- Supports the lower half of a robot's face from the bracket inside its head; a second support sits higher up.
- Datum: the bracket's front face, and the head's middle plane.
- Bracket: aluminium, 3 mm thick, with two 4.5 mm holes, 6 mm to each side of the middle. They are reached from behind, with tapping screws of 4.2 x 13 mm.
- Face: 2.5 mm ABS, curved. Its inside lies about 69 mm ahead of the bracket at the height of the holes.
- Two eye displays slant inward behind the face and leave 26.8 mm between their edges.
- The face is in full view: no screw or sink mark.
- Load: 25 N sideways or down, half of a push on the head.
- Quantity: 100 a year.

The displays leave a 26.8 mm gap, so everything must fit within it. Two 10 mm posts, 12 mm apart between centres, are 22 mm wide together. One common foot of 22 x 16 mm joins them at the face. That leaves 2.4 mm on each side.

The foot follows the curved inside of the face and is bonded to it, so nothing shows in front. Printed PA12 gives that curve without a tool.

The posts are 69 mm long. With 25 N at the face, both together see 25 × 69 = 1,725 N mm over 194 mm³, or 9 N/mm². They lie flat in the printed layers, which is this material's better direction for bending. A web between them near the bracket holds the spacing.

Each post has a 3.3 mm bore, 14 mm deep, for the 10 mm of tapping screw that passes the bracket. With two screws the boss can't twist.

CAD program (build123d, mm):

```python
"""Chin boss, drawn in its place in the robot: x = 0 is the head's middle plane, the bracket's front face lies at y = -46 and the robot's face toward -Y; z is the height above the floor, 1338 at the holes."""

import functools
import math
from bisect import bisect
from itertools import accumulate
from build123d import *

BOND = 0.15  # glue line
PARTING_DRAFT = 2  # the half shells lean in from their parting
LINING = 2.5
NECK_Y = -6
HEAD_Z, HEAD_WALL = 1376, 2.5
HEAD_HALF, HEAD_FRONT, HEAD_REAR, HEAD_UP, HEAD_DOWN = 125, 113, 119, 125, 125
HEAD_FULLNESS = {"across": 2.1, "brow": 2.25, "chin": 2.9, "crown": 2.0, "nape": 2.1}
EAR_X = 116
CLEAR = {3: 3.4, 4: 4.5, 5: 5.5, 6: 6.6}  # clearance holes, ISO 273 medium
BOSS_WEB = (4, 14, 7)
CRADLE_Y = -46
CHIN_BOSS = (6, 1338, (22, 16, 7))
HEAD_BOSS_D = 10
FAR = 400


def tan(degrees):
    return math.tan(math.radians(degrees))


def oval(turn, across, deep, fullness):
    """A point of an oval: fullness 2 is an ellipse, 6 nearly square."""
    c, s = math.cos(turn), math.sin(turn)
    r = (abs(c) ** fullness + abs(s) ** fullness) ** (-1 / fullness)
    return across * r * c, deep * r * s


def drafted(depth, size):
    """The share of its size that a half shell keeps at this depth from its parting."""
    return 1 - tan(PARTING_DRAFT) * (math.hypot(depth, 2) - 2) * math.exp(-abs(depth) / 60) / size


def head_point(turn, x):
    """Lofted from ear to ear, as (y, z, x); the outline turns into a circle at each ear."""
    rear, up = math.cos(turn) > 0, math.sin(turn) > 0
    fullness = HEAD_FULLNESS[("crown" if up else "nape") if rear else ("brow" if up else "chin")]
    y, z = oval(turn, HEAD_REAR if rear else HEAD_FRONT, HEAD_UP if up else HEAD_DOWN, fullness)
    round_share, n = (x / HEAD_HALF) ** 4, HEAD_FULLNESS["across"]
    size = (1 - abs(x / HEAD_HALF) ** n) ** (1 / n)
    size = (1 - abs(x / HEAD_HALF / drafted(y * size, HEAD_HALF)) ** n) ** (1 / n)
    y, z = (size * (v * (1 - round_share) + HEAD_UP * u * round_share) for v, u in ((y, math.cos(turn)), (z, math.sin(turn))))
    return NECK_Y + y, HEAD_Z + z * drafted(y, HEAD_UP), x


def inset(point, turn, level, wall):
    """The point that lies one wall inside the surface, at the same level."""
    at = level
    for _ in range(5 if wall else 1):
        a, b, c, d = (Vector(point(turn + i, at + j)) for i, j in ((0.01, 0), (-0.01, 0), (0, 0.2), (0, -0.2)))
        normal = (a - b).cross(c - d).normalized()
        spot, at = Vector(point(turn, at)) - normal * wall, level + wall * normal.Z
    return Vector(spot.X, spot.Y, level)


def lofted(point, levels, count, wall, start, plane=Plane.XY):
    rings = [[plane.from_local_coords(inset(point, start + 2 * math.pi * k / count, level, wall)) for k in range(count)] for level in levels]
    return Solid.make_loft([Wire([Edge.make_spline(ring, periodic=True, parameters=list(range(count + 1)))]) for ring in rings])


def spaced(point, turn, first, last, count):
    """Levels at even steps along the surface, and closer toward both ends."""
    fine = [first + (last - first) * k / 400 for k in range(401)]
    run = [0, *accumulate(math.dist(point(turn, a), point(turn, b)) for a, b in zip(fine, fine[1:]))]
    shares = [k / count - math.sin(2 * math.pi * k / count) / 10 for k in range(1, count)]
    return [first, *(fine[bisect(run, share * run[-1])] for share in shares), last]


@functools.cache
def head_body(wall=0):
    reach = EAR_X + 2 + wall / 4
    return lofted(head_point, spaced(head_point, 0, -reach, reach, 16), 36, wall, 0.6, Plane.YZ)


def through_y(face, y0, y1):
    """An outline drawn as (x, z), run from y0 to y1."""
    return extrude(Plane.XZ.offset(-y0) * face, amount=y1 - y0, dir=(0, 1, 0), mode=Mode.PRIVATE)


def outline(*corners):
    """A closed outline through corners (u, v) or (u, v, radius)."""
    face = Face(Wire.make_polygon([c[:2] for c in corners]))
    for c in (c for c in corners if len(c) > 2):
        face = face.fillet_2d(c[2], [min(face.vertices(), key=lambda v: math.dist((v.X, v.Y), c[:2]))])
    return face if face.normal_at().Z > 0 else -face


def both_sides(*half):
    """A symmetric outline from its +u half."""
    return outline(*half, *((-c[0], *c[1:]) for c in reversed(half)))


def rounded(width, height, radius, u=0, v=0):
    return both_sides((width / 2, -height / 2, radius), (width / 2, height / 2, radius)).moved(Location((u, v)))


def rod(d, start, way, length):
    return Solid.make_cylinder(d / 2, length, Plane(start, z_dir=way))


def shell_boss(body, wall, d, feet, spots, y, way):
    """Two posts at (x, z) on a web, from the frame at y to the front (-1) or rear (+1), with feet that follow the shell's inside.
    It is screwed to the frame first, and the shell is bonded onto its feet there, so the glue line takes up what frame and shell stray.
    A rear one has wells for screws from outside; a front one takes tapping screws from the frame."""
    (x0, z0), (x1, z1) = spots
    with BuildPart() as boss:
        add([through_y(foot, *sorted((y, way * FAR))) for foot in feet])
        add(body(wall + BOND + LINING), mode=Mode.SUBTRACT)
        add([rod(d, (x, y, z), (0, way, 0), 150) for x, z in spots])
        add(through_y(rounded(x1 - x0 + BOSS_WEB[2], z1 - z0 + BOSS_WEB[2], 1, (x0 + x1) / 2, (z0 + z1) / 2), *sorted(y + way * v for v in BOSS_WEB[:2])))
        add(body(wall + BOND), mode=Mode.INTERSECT)
        for bore, start, depth in ((CLEAR[4], 0, 10), (8.8, 3, 150)) if way > 0 else ((3.3, 0, 14),):
            add([rod(bore, (x, y + way * start, z), (0, way, 0), depth) for x, z in spots], mode=Mode.SUBTRACT)
    return boss.part


def face_boss(x, z, foot):
    return shell_boss(head_body, HEAD_WALL, HEAD_BOSS_D, [rounded(*foot, 0, z)], [(-x, z), (x, z)], CRADLE_Y, -1)


result = face_boss(*CHIN_BOSS)
```
